- Purpose: catches a robot's lift at either end of its travel if the controller overruns.
- What hits it: a flat aluminium bar at 50 mm/s with 0.06 J, while the drive may go on pushing with 1.1 kN.
- What it sits on: a flat aluminium face; the smaller of the two places measures 28 × 24 mm.
- Travel: the metal faces allow the bar 87 mm. With a pad at each end, at least 77 mm must remain.
- The force passed on should stay below 3 kN.
- Surroundings: dust and a film of oil.
- Quantity: 600 a year.

The moving energy is tiny; the drive's continued push sets the size. Two pads share 87 − 77 = 10 mm, so each may be 5 mm thick at most. I take 4 mm, which leaves 79 mm of travel.

A face of 24 × 20 mm is 4 mm smaller than the smaller seat each way. I estimate that the pad gives 0.9 mm at 2.4 kN. That takes 2,400 × 0.0009 / 2 = 1.1 J, against 0.06 J plus 1,100 × 0.0009 = 1.0 J coming in. The pressure is 5 MPa. This is still to be tested.

NBR stands the oil. The pad is cut from 4 mm sheet with a simple die, with 2 mm corner radii, and is glued on, so it needs no holes.

The part in FreeCAD (millimetres):

```python
"""Stop pad."""

import FreeCAD as App
import Part
from FreeCAD import Vector

STOP_PAD = (24, 20)
STOP_PAD_T = 4


def make_stop_pad():
    width, depth = STOP_PAD
    pad = Part.makeBox(width, depth, STOP_PAD_T, Vector(-width / 2, -depth / 2, 0))
    corners = [e for e in pad.Edges if e.BoundBox.ZLength > STOP_PAD_T / 2]
    return pad.makeFillet(2, corners)


result = make_stop_pad()
Part.show(result)
```
